Inside the hollow handle of a hydraulic hand tool, this piece stores the oil. It must give up 18 cm³ and take it back in any position, without letting air in, at -10 to +60 °C. Distances run from the end of the body's spigot toward the handle's end. The spigot is 35 mm in diameter and 9 mm long, with a groove 33 mm in diameter from 3.5 to 6.5 mm back from its end; a bought crimp ring, 37.8 mm inside once closed, clamps the joint. The room round it is 41 mm wide up to 3.5 mm, narrows to 19.5 mm at 7.2 mm and then runs on inside a tube of 19.8 mm bore to 258 mm. The far end holds a steel filler neck with a 9 mm barb, 9 mm long; a bought ferrule, 12.3 mm inside once closed, clamps the rubber into the neck's groove, 8.3 mm in diameter. Annual quantity: 4,000.

Air stays out if the store shrinks as the oil leaves, so this is a soft bag and not a vented tank. Nitrile rubber stands the oil and the temperatures.

The room is long and thin, and so is the bag: a wide mouth and a tail that ends 209.5 mm beyond the spigot. The tail is 19 mm outside at its start and 17.6 mm near its end, so it slides into the tube. With a mean bore of 15.5 mm over 190 mm it holds about 36 cm³, twice what is drawn, so it never has to flatten completely. The tail's wall is an even 1.4 mm up to the filler neck, where it thickens to 2.5 mm for the ferrule.

The mouth is 34.8 mm inside, a light stretch over the spigot, with a 33 mm bead that drops into the groove. The wall under the crimp ring is moulded 1.8 mm thick, and the ring squeezes it to 1.4 mm. The far end has an 8 mm bore for the 9 mm barb.

The bag is pressed between two mould halves over a core. The bore narrows all the way from the bead to the tail, so the core draws out through the mouth and only the bead has to stretch.

The part in CadQuery (millimetres):

```python
"""Bladder. z runs toward the handle's end; the body's spigot ends at z = 20.5."""

import cadquery as cq

BLADDER_END = 230
BLADDER = [(38.4, 13.5), (38.4, 20.5), (37.6, 25, 3), (19, 26.2, 1), (17.6, BLADDER_END - 14), (13, BLADDER_END - 9), (13, BLADDER_END)]
BLADDER_BORE = [(34.8, 13.5), (34.8, 14), (33, 14.6), (33, 16.4), (34.8, 17), (34.6, 23.6, 1.5), (16.2, 24.8, 2.5), (14.8, BLADDER_END - 15), (8, BLADDER_END - 10), (8, BLADDER_END)]


def outline(points):
    """A face through (x, y) or (x, y, corner radius)."""
    corners = [p[:2] for p in points]
    sketch = cq.Sketch().polygon([*corners, corners[0]])
    for x, y, radius in (p for p in points if len(p) == 3):
        sketch = sketch.reset().vertices(cq.selectors.NearestToPointSelector((x, y, 0))).fillet(radius)
    return sketch.reset()


def spun(points):
    """The solid that an outline sweeps about z."""
    half = [(0, points[0][1]), *[(d / 2, *rest) for d, *rest in points], (0, points[-1][1])]
    return cq.Workplane("XZ").placeSketch(outline(half)).revolve(360, (0, 0, 0), (0, 1, 0))


result = spun(BLADDER).cut(spun(BLADDER_BORE))
```
